A fixed axle carries a bicycle's front wheel on two ball bearings of 9 mm bore and 7 mm width, whose inner rings are 13.8 mm across and whose inward faces stand 68 mm apart. Spacers and M9 x 1 locknuts hold the bearings from outside and make the hub 100 mm wide between two fork ends, each 5 mm thick with a 9.3 mm slot; a 5 mm skewer rod runs through the middle and must squeeze the fork ends, not the axle. Hard braking, with the drag of the rim brake's pads included, puts 1.6 kN on the axle, shared by both ends, the axle sees rain and salt, and 30,000 are needed a year.

The skewer's rod takes the middle of a 9 mm axle, so what remains must be strong: I turn it from 42CrMo4 and blacken it. Blackening alone does not keep off rust in rain and salt, so I also have the axle greased all over, bore included, when the hub is built.

Between the bearings the axle is 12 mm across. The two shoulders, 68 mm apart, set the bearings' distance and touch only their inner rings. Outside them it is 9 mm, threaded M9 x 1 for the locknuts, with a 5.2 mm bore for the rod.

The weakest section is the thread's root, about 7.8 mm over the bore. Half the load, 800 N, acts 15 mm outside the bearing's middle: 12,000 / 37 mm³ = 324 MPa, well within this steel.

The axle is 107 mm long, so each end reaches 3.5 mm into its 5 mm fork end. That locates the wheel in the slots and leaves 1.5 mm, so the skewer closes on the fork and never on the axle.

The model, in CadQuery:

```python
"""Front axle."""

import cadquery as cq

FRONT_HUB = dict(width=100, flanges=(-34, 34), circle=19.5, bearing=(9, 24, 7, 13.8), seats=(-34, 34), mouths=(-41, 41), end=53.5)
AXLE_BORE = 5.2

hub = FRONT_HUB

r, (left, right), end = hub["bearing"][0] / 2, hub["seats"], hub["end"]

# blackened, then greased all over, bore included, when the hub is built
result = (
    cq.Workplane("XY", origin=(0, 0, -end))
    .circle(r)
    .circle(AXLE_BORE / 2)
    .extrude(2 * end)
    .union(
        cq.Workplane("XY", origin=(0, 0, left))
        .circle(r + 1.5)
        .circle(AXLE_BORE / 2)
        .extrude(right - left)
    )
)
```
